Please design the axle that carries a free-running front wheel of a 175 kg outdoor robot. It turns with the wheel. All distances are from the wheel's middle plane.

Two sealed ball bearings, 20 mm bore and 12 wide, sit in the steering knuckle from 28 to 40 and from 60 to 72 inboard, with a loose spacer between their inner rings. The axle enters from inboard. The aluminium hub has a 20 mm bore from 28 inboard to 6 outboard, with a 6 mm keyway right through, because driven wheels use the same hub. Outboard of the bore it opens to 38 mm. Nothing may stand out more than 45.

The wheel carries 430 N at rest and 1,290 N over a bump, with 300 N sideways at the ground, 210 mm below the axle. It meets rain and road dirt. We need 120 a year.

The axle has to clamp two bearings, a spacer and a hub into one stack, and bend safely at the hub. I turn it from 25 mm C45 bar and zinc-plate it.

A 6 mm long collar of the full 25 mm stays at the inboard end and bears on the inner ring. The 20 mm journal runs from there to 4 mm outboard, 2 short of the hub's face, so the nut presses on the hub and not on the axle. A 13 mm relief and an M16 thread follow, up to 32 mm. A 3 mm washer and a lock nut of 19.6 mm fit on it.

The seat for a 6 × 25 mm key is 3.5 deep. Its inboard end, 23.5 from the wheel's middle, is the weakest section: 1,290 N × 23.5 mm + 300 N × 210 mm = 93 N m on about 630 mm³, or roughly 150 MPa. C45 yields at more than twice that. But the axle turns, so the bending reverses at every turn, and at the end of a key seat C45 stands only about 120 MPa of that without end. Rolling straight, 430 N × 23.5 mm = 10 N m make 16 MPa, which is safe. With the full 300 N sideways it is 73 N m and 116 MPa, right at the limit, and the bump's 150 MPa are over it: the axle takes these as passing knocks, not as a steady load.

The part in FreeCAD (millimetres):

```python
"""Stub axle."""

import FreeCAD as App
import Part
from FreeCAD import Vector

CARRIER_IN = -72
AXLE_D = 20
AXLE_BAR = 25
HUB_SEAT = 6
AXLE_END, AXLE_THREAD, AXLE_KEY, AXLE_KEY_Z = 32, 16, (6, 25), -11


def turned(profile):
    """A solid of revolution about Z through corners (diameter, z)."""
    pts = [Vector(d / 2, 0, z) for d, z in profile]
    face = Part.Face(Part.makePolygon(pts + pts[:1]))
    return face.revolve(Vector(0, 0, 0), Vector(0, 0, 1), 360)


AXLE_RELIEF = (AXLE_THREAD - 3, HUB_SEAT + 2)


def key_seat(diameter, key, z):
    """The seat of a DIN 6885 A key on +X."""
    width, length = key
    x = diameter / 2 - (width + 1) / 2
    r = width / 2
    low, high = z - (length - width) / 2, z + (length - width) / 2
    edges = [
        Part.LineSegment(Vector(x, r, low), Vector(x, r, high)).toShape(),
        Part.Arc(Vector(x, r, high), Vector(x, 0, high + r), Vector(x, -r, high)).toShape(),
        Part.LineSegment(Vector(x, -r, high), Vector(x, -r, low)).toShape(),
        Part.Arc(Vector(x, -r, low), Vector(x, 0, low - r), Vector(x, r, low)).toShape(),
    ]
    return Part.Face(Part.Wire(edges)).extrude(Vector(diameter - x, 0, 0))


def axle(start, chamfer=0.7):
    c = chamfer
    relief_d, relief_end = AXLE_RELIEF
    body = turned([
        (0, start),
        (AXLE_BAR - 2 * c, start),
        (AXLE_BAR, start + c),
        (AXLE_BAR, CARRIER_IN - c),
        (AXLE_BAR - 2 * c, CARRIER_IN),
        (AXLE_D, CARRIER_IN),
        (AXLE_D, HUB_SEAT - 2 - c),
        (AXLE_D - 2 * c, HUB_SEAT - 2),
        (relief_d, HUB_SEAT - 2),
        (relief_d, relief_end),
        (AXLE_THREAD, relief_end),
        (AXLE_THREAD, AXLE_END - c),
        (AXLE_THREAD - 2 * c, AXLE_END),
        (0, AXLE_END),
    ])
    return body.cut(key_seat(AXLE_D, AXLE_KEY, AXLE_KEY_Z))


result = axle(CARRIER_IN - 6)
Part.show(result)
```
